This conductor takes the current of one phase from a current transformer to the power cables of a 12 kV panel: 1,250 A, 25 kA for 4 s, 63 kA peak. Each lineup has twelve, so 2,400 a year.

Midway it is bolted to a post insulator, with the earthing switch's contact clamped between them. That M12 bolt, at the rear face of the contact, is the datum. The contact is 25 mm wide and reaches from 105 mm below to 25 mm above it.

- Transformer terminal: faces down, 151 mm up and 295.5 mm back, M12, 50 mm long.
- Cable lugs: two M12 bolts, 145 and 185 mm below the datum.
- The bar to the transformer's other terminal runs overhead, from 4 to 205 mm back. Its underside is 141 mm up, its bolt head 11 mm lower. Touching it would bypass the transformer.

The other phases run 210 mm to each side.

The bar can't run level from its terminal to the insulator, because the transformer's other bar lies in the way and contact with it would bypass the transformer. So it drops 81 mm first, passes 71 mm under that bar, and then turns down over the insulator to the cables. That takes three square bends, with an inside radius of 15 mm on 10 mm copper.

Copper ETP of 60 × 10 mm carries 1,250 / 600 = 2.1 A/mm². A fault heats it by 2.2×10⁻⁸ × (42×10⁶)² × 4 / 3.45×10⁶ = 45 K.

The first bend ends 2 mm inside the terminal's edge, so 48 of its 50 mm lie on flat copper. The upright stays flat behind the whole earthing contact.

Below the insulator 205 mm hang free. The peak pushes this end sideways with 3.8 kN/m: 3.8 × 205² / 2 = 80,000 N·mm, or 13 MPa at the bolt hole.

All four holes are 13.5 mm, for M12. The laps are tinned, the rest coated with epoxy.

The model, in FreeCAD:

```python
"""Cable bar.

The origin is on the floor, in the middle of the panel's front face; Y runs to the rear and Z up.
The brief's datum lies at y = 872.5, z = 835.
"""

import FreeCAD as App
import Part
from FreeCAD import Vector

FRAME_T = 2.5
WALL_Y = 700  # contact wall
WALL_BACK = WALL_Y + FRAME_T
BUS_FLOOR_Z = 1226
BAR_T = 10
BRANCH_W = 60
BAR_EDGE, BAR_BEND = 2, 20  # radius of the edges, and of the bends on the centre line
CT_Y = 1110
CT_HEIGHT = 240
CT_TERMINAL = 58
CT_Z = BUS_FLOOR_Z - CT_HEIGHT
SENSOR_Z, SENSOR_HEIGHT = 835, 140
KNIFE_Y = WALL_BACK + SENSOR_HEIGHT
KNIFE = (25, 30)
CABLE_BAR_Y, LUG_Z = KNIFE_Y + KNIFE[1], 650


def edges_at(shape, points):
    """The edges across the bar at those (y, z) corners."""
    return [e for e in shape.Edges
            if any(e.CenterOfMass.distanceToPoint(Vector(0, y, z)) < 0.001 for y, z in points)]


# From the current transformer over the post insulator to a bar end 60 for the cable lug.
under, post, step, end = CT_Z - BAR_T / 2, CABLE_BAR_Y + BAR_T / 2, SENSOR_Z + 65, LUG_Z - 20
start = CT_Y + CT_TERMINAL + 25
path = [(start, under), (CT_Y + 15, under), (CT_Y + 15, step), (post, step), (post, end)]
drilled = [(13.5, CT_Y + CT_TERMINAL, under), *[(13.5, post, z) for z in (SENSOR_Z, LUG_Z + 40, LUG_Z)]]

# side view of the bar with sharp bends, extruded over its width
half = BAR_T / 2
upper = [(y - half, z + half) for y, z in path[1:-1]]
lower = [(y + half, z - half) for y, z in path[1:-1]]
outline = [(start, under + half), *upper, (post - half, end),
           (post + half, end), *reversed(lower), (start, under - half)]
points = [Vector(-BRANCH_W / 2, y, z) for y, z in outline]
bar = Part.Face(Part.makePolygon(points + points[:1])).extrude(Vector(BRANCH_W, 0, 0))

# bends, outside and inside
bar = bar.makeFillet(BAR_BEND + half, edges_at(bar, [upper[0], lower[1], upper[2]]))
bar = bar.makeFillet(BAR_BEND - half, edges_at(bar, [lower[0], upper[1], lower[2]]))

# long edges, without those of the two bar ends
long_edges = [e for e in bar.Edges
              if abs(abs(e.CenterOfMass.x) - BRANCH_W / 2) < 0.001
              and e.CenterOfMass.y < start - 0.001
              and e.CenterOfMass.z > end + 0.001]
bar = bar.makeFillet(BAR_EDGE, long_edges)

for d, y, z in drilled:
    if sum(p[0] == y for p in path) == 2:
        hole = Part.makeCylinder(d / 2, BAR_T, Vector(0, y - half, z), Vector(0, 1, 0))
    else:
        hole = Part.makeCylinder(d / 2, BAR_T, Vector(0, y, z - half))
    bar = bar.cut(hole)

result = bar
Part.show(result)
```
